Hoses and leads reach a rising hopper through a plastic energy chain, 50 mm wide and 26 deep. One end of the chain is fixed to the machine and hangs from there in a loop. Design what holds that fixed end and keeps the hanging leg from swaying.

Take the middle of the chain's end bracket as datum. The bracket is 50 mm tall and has two M5 screws, 22 apart and 10 above the datum. Beside it stands a 50 mm square steel leg, whose face is 28 mm from the chain's middle. The chain's back lies 17 mm in from the leg's near edge. With the hopper at its lowest, the chain hangs straight for 260 mm below the datum. The hopper moves at 0.6 m/s, several times a minute. Chain and contents weigh under 3 kg. Thirty a year.

The leg already guards one side of the chain, 3 mm away, so the part only has to add a back and the other side. It is an L of 4 mm S235, laser-cut, folded once and welded by its long edge to the leg's face.

The back runs 263 mm below the datum, 3 more than the chain hangs straight, and 30 mm above it, to cover the bracket. The flange is 26 mm deep, as deep as the chain, and stands 6 mm clear of it, so the links pass freely but cannot swing sideways.

The two M5 threads are cut straight into the sheet: 4 mm gives five turns, enough for a chain under 3 kg. No nuts are needed behind.

The model, in CadQuery:

```python
"""Chain trough. Welded to the square steel leg, which stands toward +X; backs the chain's hanging leg as far as it hangs straight.

Z is up. The origin lies on the chain's back, 13 behind the middle of the end bracket; the chain is toward -Y.
"""

import cadquery as cq

TUBE = 50
HALF = TUBE / 2
SHIM_T = 2
SIDE_Y = 350
PORTAL_X = SIDE_Y + SHIM_T + HALF
PORTAL_LOW = 785
PORTAL_HIGH = 1415
BUSH_L = 90
LIFT_STROKE, BUFFER = 450, 7
OVERRUN = (PORTAL_HIGH - PORTAL_LOW - TUBE - 2 * BUFFER - BUSH_L - LIFT_STROKE) / 2  # from each working end to its buffer
CHAIN_X = 324
CHAIN_W = 50
CHAIN_H = 26
CHAIN_END_L = 50
CHAIN_SCREWS = (-11, 11)

t = 4  # sheet thickness and inner bend radius
edge = -CHAIN_W / 2 - 8  # middle of the side flange
outer, inner = edge - t / 2, edge + t / 2
leg = PORTAL_X - HALF - CHAIN_X
bottom = -CHAIN_END_L / 2 - LIFT_STROKE / 2 - OVERRUN
top = CHAIN_END_L / 2 + 5

trough = (
    cq.Workplane("XY", origin=(0, 0, bottom))
    .moveTo(leg, t)
    .lineTo(outer + 2 * t, t)
    .tangentArcPoint((outer, -t), relative=False)
    .lineTo(outer, -CHAIN_H)
    .lineTo(inner, -CHAIN_H)
    .lineTo(inner, -t)
    .tangentArcPoint((inner + t, 0), relative=False)
    .lineTo(leg, 0)
    .close()
    .extrude(top - bottom)
)

screw_holes = (
    cq.Workplane("XZ")
    .pushPoints([(x, 10) for x in CHAIN_SCREWS])
    .circle(5 / 2)
    .extrude(2 * t, both=True)
)

result = trough.cut(screw_holes)
```
